This pinion drives the servo's output gear. It turns on a fixed, hardened pin of 2.005 mm, in grease, at up to 460 rpm. Heights are in mm down from its top end, which runs under a flanged bush.

It carries a wheel 1.9 thick, at 0.2 to 2.1, which is pressed on and brings 0.51 N·m at stall. The wheel's hole will be cut to suit your seat. The output gear takes 1.53 N·m and has 32 teeth of module 0.5, 20°, shifted −0.4 and thinned 0.01. Its axis is 10.5 away and its teeth lie at 2.4 to 6.1. Total backlash is 0.02.

The lower end, at 6.3, rides on the gear below, a pinion with a 2.79 root circle. At 6.4 and below, another wheel's tips pass 1.47 from your axis. The pin enters from this end at assembly. 5,000 a year.

At centres of 10.5 mm a 32-tooth wheel of module 0.5 leaves ten teeth for the pinion, shifted +0.4 to match. The mesh carries about 190 N at stall, or 1,750 MPa on the flanks, so it is 16MnCr5: turned, reamed, hobbed and case-hardened.

The same teeth serve as the wheel's seat. Over the top 2.1 mm they are turned down from 6.4 to 5.5 mm, so the wheel is driven by ten flanks and stops against a shoulder. The end stands 0.2 mm out of the wheel and takes the thrust.

The working teeth are 4.0 mm long and end at 6.1. A collar 2.8 mm across and 0.2 mm high carries the gear on the one below and holds its teeth 0.3 mm clear of the passing wheel.

The bore is 2.02 mm, for little play. Its lead-in is a steep 60° cone, because a 90° one would leave the collar hardly any face.

The part in FreeCAD (millimetres):

```python
"""Pinion 3, drawn upside down: z = 0 is its top end, and z counts downward to the collar."""

from math import acos, cos, pi, radians, sin, tan

import FreeCAD as App
import Part
from FreeCAD import Vector

MODULE, COUNT, SHIFT, ANGLE = 0.5, 10, 0.4, 20
BACKLASH = 0.01  # the wheel, whose tips are the wider, takes most of a loose mesh's backlash
PITCH_D = MODULE * COUNT
TIP_D = MODULE * (COUNT + 2 + 2 * SHIFT)
ROOT_D = MODULE * (COUNT - 2.5 + 2 * SHIFT)
PINION_3_W = 4.0
PINION_3_STUB = 2.1
THRUST_D, THRUST_H = 2.8, 0.2  # the pinion rides on the gear below with this collar
SLIP = 0.02
LEAD_IN, SPOT_ANGLE = 0.3, 60  # where a wall is too thin for 45 degrees, the lead-in is a steeper cone
PIN_D = 2  # the gear pins take the smallest reamer


def polar(r, angle):
    return Vector(r * cos(angle), r * sin(angle), 0)


def flank():
    """One flank from its foot to the tip, as (radius, angle from the tooth's middle)."""
    angle = radians(ANGLE)
    base = PITCH_D / 2 * cos(angle)
    thick = MODULE * (pi / 2 + 2 * SHIFT * tan(angle)) - BACKLASH
    start = max(base, ROOT_D / 2)
    radii = [start + (TIP_D / 2 - start) * (k / 4) ** 1.5 for k in range(5)]
    roll = lambda a: tan(a) - a
    return [(r, thick / PITCH_D + roll(angle) - roll(acos(min(1.0, base / r)))) for r in radii]


def toothed():
    """The outline of a spur gear, with a tooth on +x."""
    side, root, pitch = flank(), ROOT_D / 2, 2 * pi / COUNT
    (foot, wide), (tip, narrow) = side[0], side[-1]

    def involute(middle, way):
        curve = Part.BSplineCurve()
        curve.interpolate([polar(r, middle + way * a) for r, a in side])
        return curve.toShape()

    edges = []
    for middle in (k * pitch for k in range(COUNT)):
        edges += [
            Part.LineSegment(polar(root, middle - wide), polar(foot, middle - wide)).toShape(),
            involute(middle, -1),
            Part.Arc(polar(tip, middle - narrow), polar(tip, middle), polar(tip, middle + narrow)).toShape(),
            involute(middle, 1),
            Part.LineSegment(polar(foot, middle + wide), polar(root, middle + wide)).toShape(),
            Part.Arc(
                polar(root, middle + wide), polar(root, middle + pitch / 2), polar(root, middle + pitch - wide)
            ).toShape(),
        ]
    return Part.Face(Part.Wire(edges))


def mouth_d(bore, angle=90):
    """How wide the lead-in of a bore is at its mouth."""
    return bore + 2 * LEAD_IN * tan(radians(angle / 2))


face = PINION_3_W
stub = PINION_3_STUB
collar = THRUST_H

length, bore = stub + face + collar, PIN_D + SLIP
gear = toothed().extrude(Vector(0, 0, stub + face))

# Where the pinion enters its wheel, its teeth are turned down to this size and serve as a spline.
r = round(PITCH_D + MODULE, 1) / 2
waste = Part.makeCylinder(TIP_D, stub)
waste = waste.cut(Part.makeCone(r - LEAD_IN, r, LEAD_IN))
waste = waste.cut(Part.makeCylinder(r, stub - LEAD_IN, Vector(0, 0, LEAD_IN)))
gear = gear.cut(waste)

gear = gear.fuse(Part.makeCylinder(THRUST_D / 2, collar, Vector(0, 0, stub + face))).removeSplitter()
gear = gear.cut(Part.makeCylinder(bore / 2, length))

mouth = mouth_d(bore, SPOT_ANGLE) / 2
lead_in = Part.makeCone(mouth, 0, mouth / tan(radians(SPOT_ANGLE / 2)), Vector(0, 0, length), Vector(0, 0, -1))
gear = gear.cut(lead_in)

result = gear.removeSplitter()
Part.show(result)
```
